- A chiller's tank shows its level by a cold rib that stands in a window of the rear panel. Air from the cabinet must not blow out past the rib: its moisture would condense there and drip toward the mains breaker below.
- Datum: the rib's centre, on the panel's inner face; x right as seen from the rear, z up.
- Rib: 20.6 x 104 mm at the jacket, 18.4 x 101.8 mm at the panel, with round ends.
- Window: 22 x 108 mm, also with round ends, centred 1 mm lower.
- The tank's foam jacket lies 3.8 mm in front of the panel and ends below at z -54.2.
- A steel tongue, 1.2 mm thick, lies on the panel from x 12 to the right, z -55 to -34.
- Coolant down to -10 °C, air at 30 °C and 50 % humidity.
- The tank is put in after the panel, so this joint closes out of sight.
- 2,000 a year.

The leak to close is the gap round the rib, 1.8 mm at the sides and 4 mm below. A flat foam ring, cut on a steel-rule die, fills the space between jacket and panel.

- **Thickness, 6 mm, in soft closed-cell foam.** The space is 3.8 mm, so the foam is squeezed by 2.2 mm, or 37 %. A moulded tank wrapped in foam tape can easily sit 1 mm too far from the panel, and the foam is then still squeezed by 1.2 mm. A ring of 4 mm would be squeezed by only 0.2 mm, and with such a tank it would leave a gap of 0.8 mm.
- **Hole.** At 20.6 x 104 mm it fits the rib at the jacket.
- **Outside, 31.6 x 116 mm.** The ring laps the panel by 4.8 mm at the sides, 5 mm above the window and 3 mm below. At the very bottom the jacket ends too high to press the ring on the panel; this has to be tested.
- **Tongue.** The ring's right edge overlaps the steel tongue by almost 4 mm. There the foam is pressed to 2.6 mm, a step that a stiff gasket would not follow.

It is stuck to the jacket before the tank goes in.

The ring stops only the cabinet's air. The rib's face stands open to the room, whose air has its dew point at 18 °C, so with coolant at -10 °C water still forms there and drips toward the breaker. The panel's designer is therefore asked for a gutter under the window, which must be there before the chiller is built: 10 mm deep, with a raised front edge, sealed to the panel and falling from x -15, z -60 to x 30, z -70. Its floor also tilts to the front, and its low end is closed but for a spout in the front corner, so that the water drops 10 mm off the panel; running down the sheet, it would creep behind the plate that carries breaker and inlet. The breaker ends at x 6 and the mains inlet below it at x 9, so the water falls clear of both.

The gutter catches only what runs down outside. Water gathers at the rib's foot, just where the ring is not pressed on the panel, and what seeps through there runs down inside onto the breaker. Once the tank is in, the joint between ring and panel is therefore closed with a bead of silicone round the window's lower end. It is laid from outside, on the window's edge and on the foam that swells into the gap under the rib. The model below is the ring as it is cut; the gutter belongs to the panel.

The model, in CadQuery:

```python
"""Window seal, drawn lying flat: its height runs along y, and z points from the panel to the jacket."""

import cadquery as cq

LEVEL_L = 108
LEVEL_W = 22
SEAL_T = 6  # as cut; fitted, it is squeezed to 3.8
RIB_W = LEVEL_W - 1.4
RIB_H = LEVEL_L - 4


def pad(width, length, z0, z1, r):
    return (
        cq.Workplane("XY")
        .workplane(offset=z0)
        .rect(width, length)
        .extrude(z1 - z0)
        .edges("|Z")
        .fillet(r)
    )


# keeps the cabinet's air off the level rib, which stands above the breaker
foam = pad(RIB_W + 11, RIB_H + 12, 0, SEAL_T, 15).cut(pad(RIB_W, RIB_H, 0, SEAL_T, 10))

result = foam
```
